The fork that carries our robot's sprayer has two upright legs of 4 mm S355 sheet, each folded inward at the bottom into a foot. I want that corner stiffer against sideways sway. One piece per leg, 200 a year.

Datum is the inside corner of leg and foot. The foot is 80 mm wide and runs 30 mm inboard, and the bend's inner radius is 4 mm. The piece stands upright across the corner, 34 mm behind the fork's middle. A screw head 10.5 mm wide lies beside it, 22 mm behind the middle and 14 mm inboard, and must stay reachable with a key. The tilted sprayer comes down to 60 mm above the foot.

Leaning on a 25° cross slope, with jolts counted threefold, a leg passes 21 N m into its foot. The fork is coated after welding.

Without help the bend takes the moment alone: 21 N m over 80 × 4² / 6 = 213 mm³ is 99 MPa. That is safe, but the sheet flexes and the muzzle sways.

A flat web of the same 4 mm S355 welds easily to the leg. It uses the full 30 mm of the foot and climbs 48 mm up the leg, which leaves 12 mm under the tilted sprayer. At its top it pushes with 21 / 0.048 = 440 N, or 600 N along the slope. The strip between the 10 mm hole and the sloping edge is 11 × 4 mm, so the stress there is only 14 MPa.

The inner corner is cut off by 5 mm and clears the bend's radius, so the plate sits flat on both faces. The free corner is rounded to 12 mm because hands work near it. Being flat, one laser-cut shape serves left and right.

CAD program (CadQuery, mm):

```python
"""Foot gusset. Stands in the corner between an upright and its foot; x runs inboard."""

import cadquery as cq

WALL = 4                        # thickness of the leg, the foot and the gusset
GUSSET = (30, 48, 10)

width, height, hole = GUSSET
result = (
    cq.Workplane("XY")
    .polyline([(WALL + 1, 0), (width, 0), (width, height / 2), (WALL, height), (0, height), (0, WALL + 1)])
    .close()
    .extrude(WALL / 2, both=True)
    .edges("|Z").edges(">X").edges(">Y")
    .fillet(12)
    .faces(">Z")
    .workplane(origin=(width / 2, height / 3, 0))
    .hole(hole)
)
```
